- The seat for an air spring on top of each rear leg of a vibration isolation table's stand.
- Below: a 100 mm square tube leg with 5 mm walls and 10 mm corner radii. Two 50 mm wide rails meet adjacent sides of it, their tops flush with the leg's.
- Above: the spring's 130 mm square steel base, with four 9 mm holes for M8 screws on a 104 mm square, centred on the leg. The screws go in from above, and the spring must come out again for cleaning.
- The base's underside belongs 12 mm above the leg's top, so that a damping needle lines up with its hole in the leg.
- A damping tank under the base, 84 mm square with 8 mm corner radii, is let down into the leg from above.
- Load: up to 1.6 kN, straight down. The four springs of a table need seats in one plane.
- Indoors, dry. 300 a year.

This seat has to pass the tank and still carry the spring, so it is a square frame: 130 mm outside to match the base, with an 87 mm window. The tank goes through with 1.5 mm to spare on each side. The leg is 90 mm wide inside, so the plate still covers the whole of its wall and the load goes straight down into it.

The 12 mm thickness sets the needle's height and gives the M8 threads one and a half diameters.

The four threaded holes on the 104 mm square fall about 3 mm outside the leg's rounded corners and clear of the rails. They can therefore run right through, and no nuts are needed.

It is laser-cut from 15 mm S235 plate, tumbled to break the edges, and drilled and tapped. It is welded to the leg's two free flats and across both rails. The welds stop short of the leg's corners, or they would run into the threads. Welding pulls the frame, so the seats are milled level afterwards, down to the 12 mm drawn, before powder coating.

CAD program (CadQuery, mm):

```python
"""Rear cap. The origin is at the middle of its thickness, 6 mm above the leg's top."""

import cadquery as cq

CAP = 130
CAP_T = 12
CAP_R = 4
BASE_THREAD = 8
BLOCK = 84
BLOCK_R = 8
CAP_WINDOW = BLOCK + 3
BASE_HOLES = 104

window = (
    cq.Workplane("XY")
    .box(CAP_WINDOW, CAP_WINDOW, CAP_T)
    .edges("|Z")
    .fillet(BLOCK_R)
)

cap = (
    cq.Workplane("XY")
    .box(CAP, CAP, CAP_T)
    .edges("|Z")
    .fillet(CAP_R)
    .cut(window)
    .cut(
        cq.Workplane("XY")
        .rarray(BASE_HOLES, BASE_HOLES, 2, 2)
        .circle(BASE_THREAD / 2)
        .extrude(CAP_T / 2, both=True)
    )
)

result = cap
```
